Dust must not fall back out of a floor robot's bin when the fan stops. We need a flap behind the inlet that the air opens and that shuts by itself with the bin level.

Take the hinge axis as datum. The inlet is 100 mm wide and reaches from 3 to 13.5 mm below it; the wall's inner face is about 1.4 mm ahead. The bearings are upright slots, 2.6 mm wide, right through two cheeks about 2 mm thick, whose inner faces are 113.8 mm apart. The bin's floor is 17.1 mm down. A filter starts 3.4 mm behind the axis, 0.5 mm below it, and the flap has to swing back by 50 degrees or more beneath it.

The air carries grit and hair. Holding the flap open may cost no more than 50 Pa. People rinse the bin with water. 60,000 a year.

The 50 Pa limit asks for a light flap, so it is a plate only 1.2 mm thick, moulded in ABS, with its pivots in one piece. With the lip described below it weighs about 3.5 g. At 50 degrees its weight makes 0.23 N mm, and air on the inlet's 1,050 mm² at a lever of 8 mm holds that with about 28 Pa. No spring is needed to shut it, and none could clog.

The plate is 113.2 mm wide and hangs 15 mm below the axis. It overlaps the inlet by 6.6 mm at each side and 1.5 mm below, and clears the floor by 2 mm.

The pivots are 2.4 mm thick and stand out 3 mm at each end. The play of 0.2 mm in the slots lets fine grit fall through. The axis lies in the plate's rear face, and the mould parts there through the middle of the pivots. But this puts the centre of gravity of a plain plate 0.5 mm ahead of the axis and 6.2 mm below it, so that it hangs about 4 degrees open, and dust can fall back through a gap of 1.3 mm at its lower edge. A lip therefore runs along the back of that edge, 1.2 mm thick at its root and 7 mm deep, with draft to leave the mould's rear half. The lip adds 0.94 g and brings the centre of gravity nearly 0.6 mm behind the axis, which swings the plate shut against the wall. There about 0.45 mm of this lever is left, and friction in the slots, at 0.3 on the pivots' radius of 1.2 mm, takes up 0.36 mm. At 50 degrees the lip stays 3 mm below the filter, and it meets the filter only at 61 degrees.

The model, in CadQuery:

```python
"""Bin flap, shown shut. Its hinge axis runs along x at y = 71.8, z = 49.5; the inlet lies toward -y, and +z is up."""

import cadquery as cq

DRAFT = 0.6
THROAT_Z = (35, 47)
FLAP_X = 56.6
FLAP_Y = 71.8
FLAP_Z = 49.5
LIP = 7  # how far the lip stands out behind the plate

low, high = THROAT_Z[0] - 0.5, THROAT_Z[0] + 0.7

plate = cq.Workplane("XY", origin=(0, FLAP_Y - 1.2, low)).box(
    2 * FLAP_X, 1.2, FLAP_Z - low, centered=(True, False, False)
)
pin = (
    cq.Workplane("YZ", origin=(-FLAP_X - 3, FLAP_Y, FLAP_Z))
    .circle(2.4 / 2)
    .extrude(2 * (FLAP_X + 3))
)

# A lip on the back of the lower edge, whose weight swings the flap shut
lip = (
    cq.Workplane("ZX", origin=(0, FLAP_Y, (low + high) / 2))
    .rect(high - low, 2 * FLAP_X)
    .extrude(LIP, taper=DRAFT)
)

result = plate.union(pin).union(lip)
```
